A drone motor needs the part that joins its turning magnet ring to the shaft and the propeller. Heights are from the ring's top face.

- Magnet ring: 89 mm outside, 86 mm bore, to be bonded on and centred.
- Coils inside the ring stand still. They reach 0.7 mm below the datum between 64 and 78 mm diameter, and need open air above them.
- Shaft: 12.04 mm press seat, with a head 16 mm across and 1.8 mm thick at its upper end. A 14.5 mm collar on the shaft ends at 2.5 mm and bears upward.
- Propeller: flat seat at 8.5 mm; four M3 screws on a 32 mm circle reach 6 mm below it.
- Load: 72 N upward from the propeller and 2.4 N m from the ring, at 3,600 rpm.
- 360 a year, used outdoors.

At 3,600 rpm the ring, shaft and propeller must run true to each other, so I turn the bell and then mill its openings. 7075 gives the small propeller threads more strength than 6061 would.

The hub is 42 mm across and 6 mm thick, which is just the length that the M3 screws can use. The shaft's head sits in a recess 2 mm deep. The propeller pulls the hub up against that head, so lift doesn't rely on the press fit. A spigot of 85.9 mm, 2 mm deep, centres the magnet ring.

Eight spokes, 4 mm wide, leave the coils open to the air. They taper from 4 mm thick at the hub to 2.9 mm near the rim. The ring's torque puts 2.4 N m / 41.5 mm / 8 = 7 N on each. Over 19 mm, that is under 18 MPa even on the thin end's section modulus of 7.7 mm³. Their undersides slope up toward the hub and clear the coils by over 1 mm.

The model, in CadQuery:

```python
"""Bell. z = 0 is the underside of the motor's base; the magnet ring's top face is at z = 20.5."""

import math
import cadquery as cq

MOTOR_D = 89
SPOKES = 8
SPOKE_W = 4
RING_Z = 4.5
RING_H = 16
RING_BORE = 86
BEARING = (12, 21, 5)
RIM_Z, RIM_T, RIM_BORE, HUB_D, HUB_Z, HUB_TOP = RING_Z + RING_H, 3, 83, 42, 23, 29
SHAFT_HEAD = (16, 2)
PROP_PCD = 32


def polar(r, angle):
    return cq.Vector(r * math.cos(math.radians(angle)), r * math.sin(math.radians(angle)), 0)


def revolved(points):
    """A round piece, from the (diameter, z) corners of its section."""
    section = cq.Workplane("XZ").polyline([(d / 2, z) for d, z in points]).close()
    return section.revolve(360, (0, 0, 0), (0, 1, 0))


BELL_TOP = [(HUB_D - 1, HUB_TOP), (HUB_D, HUB_TOP - 0.5), (HUB_D, HUB_TOP - 2), (RIM_BORE - 3, RIM_Z + RIM_T + 0.5), (MOTOR_D - 2, RIM_Z + RIM_T), (MOTOR_D, RIM_Z + RIM_T - 1)]
BELL_SPIGOT = [(RING_BORE - 0.9, RIM_Z - 2), (RING_BORE - 0.1, RIM_Z - 1.6), (RING_BORE - 0.1, RIM_Z), (MOTOR_D, RIM_Z)]
BELL_INSIDE = [(RIM_BORE, RIM_Z - 2), (RIM_BORE, RIM_Z + 0.5), (HUB_D, HUB_Z), (BEARING[0], HUB_Z)]
HEAD_Z = HUB_TOP - SHAFT_HEAD[1]
BELL_RECESS = [(SHAFT_HEAD[0] + 0.6, HUB_TOP), (SHAFT_HEAD[0] + 0.6, HEAD_Z), (BEARING[0] + 0.8, HEAD_Z), (BEARING[0], HEAD_Z - 0.4)]


def bell_window():
    """The opening between the spoke on x and the next."""
    half = 180 / SPOKES
    tip = polar(SPOKE_W / 2 / math.sin(math.radians(half)), half)
    wedge = (
        cq.Workplane("XY")
        .polyline([tip, tip + polar(MOTOR_D, 0), tip + polar(MOTOR_D, 2 * half)])
        .close()
        .extrude(HUB_TOP)
    )
    return (
        cq.Workplane("XY")
        .circle(RIM_BORE / 2 - 0.5)
        .circle(HUB_D / 2 + 1)
        .extrude(HUB_TOP)
        .intersect(wedge)
        .edges("|Z")
        .fillet(3.2)
    )


window = bell_window()
piece = revolved([*BELL_TOP, *BELL_SPIGOT[::-1], *BELL_INSIDE, *BELL_RECESS[::-1]])
for i in range(SPOKES):
    piece = piece.cut(window.rotate((0, 0, 0), (0, 0, 1), i * 360 / SPOKES))
prop_holes = cq.Workplane("XY").polarArray(PROP_PCD / 2, 45, 360, 4).circle(1.5).extrude(HUB_TOP)

result = piece.cut(prop_holes)
```
